Steam has to leave a simmering pan through a hole in its tempered glass lid. This piece lines that hole.

- The hole is 6.4 mm across, square through 4 mm of glass.
- Pass the steam of a 250 W simmer. The lid weighs 7 N and covers a mouth 260 mm across, and it must not lift.
- Guard both edges of the hole and stay in place for good, without glue.
- Fitting must not load the glass heavily.
- Wet steam, washing and 180 °C; safe for food.
- One to a lid, 50,000 a year.

The lid lifts at 7 N / 0.053 m² = 132 Pa, so the pressure must stay below that. The simmer makes 0.11 g/s of steam, about 0.185 L/s. Through a 5 mm bore it moves at 9.4 m/s and, with a flow coefficient of 0.6, needs 74 Pa.

The tube is 6 mm outside, with a 0.5 mm wall and 0.2 mm of clearance a side to the glass. Above, a flange of 9 mm, 0.8 mm thick with a rounded edge, covers the rim of the hole. Below, the end is flared to 8 mm, which holds the piece by 0.8 mm all round.

Stainless 304 stands the steam. The tube is extruded from wire, which hardens it, so it is annealed before flaring. The thin soft wall then spreads at low force without splitting.

The part in CadQuery (millimetres):

```python
"""Vent eyelet."""

import cadquery as cq

glass_t = 4
vent_flange_d = 9
vent_flange_t = 0.8
vent_round = 0.6
vent_d = 6
vent_bore = 5
vent_flare_d, vent_flare_t = 8, 0.5  # under the glass

eyelet = (
    cq.Workplane("XY")
    .circle(vent_flange_d / 2)
    .extrude(vent_flange_t)
    .faces(">Z")
    .edges()
    .fillet(vent_round)
    .faces("<Z")
    .workplane()
    .circle(vent_d / 2)
    .extrude(glass_t)
    .faces("<Z")
    .workplane()
    .circle(vent_flare_d / 2)
    .extrude(vent_flare_t)
    .faces("<Z")
    .workplane()
    .hole(vent_bore)
)

result = eyelet
```
